The axle of a small spring clip is needed, 800,000 a year. It goes in from one side and must then stay for good.

Along the axle, from its middle:
- two hanger eyes of wire, 3.4 mm inside, centred 5.5 mm out on each side;
- the front jaw's ears, with 3.2 mm holes, outer faces at 7.5 mm;
- the rear jaw's ears, 0.61 mm thick with 3.2 mm holes, outer faces at 8.4 mm;
- between the eyes, a spacer with a 3.2 mm bore.

The jaws rock 65° and must not be squeezed together. A tug of 30 N on the clip passes from the ears through the axle to the eyes. Shopkeepers' fingers touch both ends.

Headed wire is the cheapest axle at this number, and a semi-tubular rivet closes with little force. That matters here, because a solid tail would need a hard blow that could squeeze the ears.

The shank is 2.95 mm, which leaves 0.25 mm of play in the ears and the spacer. Bending is slight: 15 N over the 2.6 mm between ear and eye gives 39 N mm, or about 15 MPa. A soft cold-heading steel will do, and it rolls over without cracking.

Head and tail are 16.8 mm apart, the width over the rear jaw's ears, so the tail is rolled to that length and not tighter. The head is 5.5 mm across and 0.9 mm high, with a 0.3 mm chamfer for fingers. The tail, hollowed 2 mm wide, rolls out to 4.6 mm, well over the 3.2 mm holes. Tumbling and nickel plating finish the pin.

The part in CadQuery (millimetres):

```python
"""Clip pin."""

import cadquery as cq

INNER_W = 16.8
PIN_D, PIN_HEAD, PIN_HEAD_H, PIN_EDGE = 2.95, 5.5, 0.9, 0.3
PIN_TAIL, PIN_TAIL_H, PIN_BORE, PIN_BORE_IN = 4.6, 0.5, 2, 0.5  # rolled tail

half = INNER_W / 2
result = (
    cq.Workplane("XY", origin=(0, 0, -half))
    .circle(PIN_D / 2)
    .extrude(INNER_W)
    .union(cq.Workplane("XY", origin=(0, 0, half)).circle(PIN_HEAD / 2).extrude(PIN_HEAD_H))
    .faces(">Z")
    .edges()
    .chamfer(PIN_EDGE)
    .union(cq.Workplane("XY", origin=(0, 0, -half)).circle(PIN_TAIL / 2).extrude(-PIN_TAIL_H))
    .cut(
        cq.Workplane("XY", origin=(0, 0, PIN_BORE_IN - half))
        .circle(PIN_BORE / 2)
        .extrude(-(PIN_BORE_IN + PIN_TAIL_H))
    )
)
```
